A camera head turns endlessly on a fixed spindle, and a slip ring in the spindle's top passes the wiring. Its rotor must turn with the head. Design the link between them, 200 a year.

The origin is on the pan axis, level with a pad on the head's floor. The pad begins 54 mm from the axis and ends at 79 mm. It has M4 threads at x = ±10, y = -68. The rotor is 8 mm thick with two flats 7 mm apart, facing ±x, from 43 to 51 mm up; its wires leave at the top.

Fixed parts stand in between: a gear wheel with a radius of 47.3 mm, up to 28 mm high, and a nut and screw heads up to 41 mm high within a radius of 29 mm. The slip ring's drag is well under 1 N m. The link must not push the rotor sideways, since its bearings are tiny. The head is sealed and dry.

The link has to step over a fixed gear and reach the axis from one side, so a strip bent to a Z does it in one piece. In 2 mm 5052 it is far stronger than the drag needs; the thickness is for stiffness and easy bending.

The foot lies on the pad with two M4 screws. The upright's inner face is 52 mm from the axis, 4.7 mm clear of the gear. The upper arm runs at 45 to 47 mm, which is 4 mm above the screw heads and inside the height of the rotor's flats. It narrows from 34 to 18 mm towards the axis, which leaves room for wiring.

The slot is 7.3 x 8.6 mm. It turns the rotor by its flats but leaves 0.15 mm a side across them and 0.3 mm the other way, so small bending errors do not load the rotor's bearings. A few degrees of rotary play do no harm, because the slip ring measures nothing.

The model, in OpenSCAD:

```openscad
// Slip ring fork. Turns the slip ring's rotor with the head; z = 0 is the pad on the housing's floor

$fn = 96;
eps = 0.01;

SHEET_T = 2;
SHEET_R = 2;
FORK_SCREWS = [[-10, -68], [10, -68]];
FORK_H = 45;
CLEAR_M4 = 4.5;

WIDTH = 34;
PAD_END = -76;
PAD_BEND = -56;
PAD_R = 3;
TIP_END = 9;
TIP_WIDTH = 18;
TIP_R = 5;

reach = -PAD_BEND - SHEET_T - 2 * SHEET_R;
taper_start = 12 - reach;

function arc(centre, radius, start, end, steps = $fn / 4) =
    [for (i = [0:steps])
        let (a = start + (end - start) * i / steps)
        centre + radius * [cos(a), sin(a)]];

module oblong(length, width, radius) {
    offset(r = radius)
        square([length - 2 * radius, width - 2 * radius], center = true);
}

// The bent sheet from the side, y along x and z along y
module side_profile() {
    lower = [PAD_BEND, SHEET_T + SHEET_R];
    upper = [-reach, FORK_H - SHEET_R];
    polygon(concat(
        [[PAD_END - 1, 0]],
        arc(lower, SHEET_R + SHEET_T, -90, 0),
        arc(upper, SHEET_R, 180, 90),
        [[TIP_END + 1, FORK_H], [TIP_END + 1, FORK_H + SHEET_T]],
        arc(upper, SHEET_R + SHEET_T, 90, 180),
        arc(lower, SHEET_R, 0, -90),
        [[PAD_END - 1, SHEET_T]]
    ));
}

// The fork from above: rounded pad, straight leg and tapered tip
module plan_outline() {
    taper = atan((WIDTH - TIP_WIDTH) / 2 / (TIP_END - taper_start));
    tip_x = TIP_WIDTH / 2 - TIP_R * tan(45 - taper / 2);
    hull() {
        for (side = [-1, 1]) {
            translate([side * (WIDTH / 2 - PAD_R), PAD_END + PAD_R])
                circle(PAD_R);
            translate([side * tip_x, TIP_END - TIP_R])
                circle(TIP_R);
        }
        translate([-WIDTH / 2, PAD_BEND])
            square([WIDTH, taper_start - PAD_BEND]);
    }
}

module fork() {
    difference() {
        intersection() {
            rotate([90, 0, 90])
                linear_extrude(WIDTH + 2, center = true)
                    side_profile();
            translate([0, 0, -1])
                linear_extrude(FORK_H + SHEET_T + 2)
                    plan_outline();
        }
        for (p = FORK_SCREWS)
            translate([p[0], p[1], -eps])
                cylinder(d = CLEAR_M4, h = SHEET_T + 2 * eps);
        translate([0, 0, FORK_H - eps])
            linear_extrude(SHEET_T + 2 * eps)
                oblong(7.3, 8.6, 0.5);
    }
}

fork();
```
